First gear of a toy's gearbox, on the motor's shaft. Measure from the face of the motor's can. The shaft is plain steel, 2 mm, and ends at 9 mm. The motor's boss ends at 1.6 mm.

It drives a nylon wheel with 45 teeth, module 0.5, 20°, profile shift −0.4, which lies from 5 to 7 mm on an axis 13.75 mm away. We need a ratio of 4.5.

The motor goes into its case with the gear already on, through a centring ring that is 6.19 mm at its narrowest. Behind the shaft's end a fixed wall stands at 9.7 mm.

It runs at 7,200 rpm with 0.5 mN m, greased, and sees about 2.3 mN m when the toy is held and the motor stalls. 200,000 a year.

A ratio of 4.5 on 45 teeth means 10 teeth. So few would be undercut at standard proportions, so I shift the profile by +0.4, which also restores the 13.75 mm centre distance against the wheel's −0.4.

The full tip would be 6.4 mm across and wouldn't pass the ring. I cut it to 6.1 mm.

I mould it in acetal, which runs well on a nylon wheel. The load is small: 2.3 mN m at 2.5 mm is 0.9 N on a tooth.

Holding on to the smooth shaft matters more. The bore is 1.96 mm, a press of 0.04 mm, with 1.1 mm of wall under the tooth roots. The gear is 5.1 mm long for grip, though the wheel is only 2 mm wide. It ends flush with the shaft, so it can be pressed on against a flat stop. If it ever creeps, the wall catches it after 0.7 mm, still in mesh.

The model, in FreeCAD:

```python
"""Motor pinion."""

import math
import FreeCAD as App
import Part
from FreeCAD import Vector

MODULE, BACKLASH = 0.5, 0.05
PINION_TIP, ROOT_ROUND = 0.9, 0.3  # in modules: a pinion's addendum, and the height of the round at each root
PINION = 10
PINION_SHIFT = 0.4
MOTOR_PINION_Y = (3.9, 9)  # from the face of the motor's can; flush with the shaft's end; the motor's boss and the fixed wall keep it in mesh
MOTOR_SHAFT_D = 2
MOTOR_BOSS_D = 6.1


def slope(angle):
    return math.tan(math.radians(angle))


def gear_face(y, teeth, shift, module=MODULE):
    """Involute teeth of 20 degrees with round roots, the first on +X; a pinion's tips are cut back so that they keep a land."""
    pitch = module * teeth / 2
    base = pitch * math.cos(math.radians(20))
    root = pitch + module * (shift - 1.25)
    tip = pitch + module * (shift + PINION_TIP)
    foot = root + ROOT_ROUND * module
    middle = (base + tip) / 2

    def involute(r):
        a = math.acos(base / r)
        return math.tan(a) - a

    def half(r):
        return (module * (math.pi / 2 + 2 * shift * slope(20)) - BACKLASH) / (2 * pitch) + involute(pitch) - involute(max(r, base))

    def point(r, angle):
        return Vector(r * math.cos(angle), y, r * math.sin(angle))

    edges = []
    step = math.tau / teeth
    for k in range(teeth):
        def on(r, flank):
            return point(r, k * step + flank * half(r))

        edges += [
            Part.LineSegment(on(foot, -1), on(base, -1)).toShape(),
            Part.Arc(on(base, -1), on(middle, -1), on(tip, -1)).toShape(),
            Part.LineSegment(on(tip, -1), on(tip, 1)).toShape(),
            Part.Arc(on(tip, 1), on(middle, 1), on(base, 1)).toShape(),
            Part.LineSegment(on(base, 1), on(foot, 1)).toShape(),
            Part.Arc(on(foot, 1), point(root, (k + 0.5) * step), point(foot, (k + 1) * step - half(foot))).toShape(),
        ]
    return Part.Face(Part.Wire(edges))


def make_motor_pinion():
    y0, y1 = MOTOR_PINION_Y
    start, along = Vector(0, y0, 0), Vector(0, 1, 0)
    gear = gear_face(y0, PINION, PINION_SHIFT).extrude(along * (y1 - y0))

    # no larger than the motor's boss, so that it passes the ring that centres the motor
    boss = Part.makeCylinder(MOTOR_BOSS_D / 2, y1 - y0, start, along)
    boss = boss.rotated(Vector(0, 0, 0), along, 180 / PINION)  # its seam lies between two teeth
    gear = gear.common(boss)

    # A hole with a lead-in at each end
    bore_r = (MOTOR_SHAFT_D - 0.04) / 2
    gear = gear.cut(Part.makeCylinder(bore_r, y1 - y0, start, along)).removeSplitter()
    rims = [
        e for e in gear.Edges
        if isinstance(e.Curve, Part.Circle) and len(e.Vertexes) == 1 and abs(e.Curve.Radius - bore_r) < 1e-6
    ]
    return gear.Solids[0].makeChamfer(0.2, rims)


result = make_motor_pinion()
Part.show(result)
```
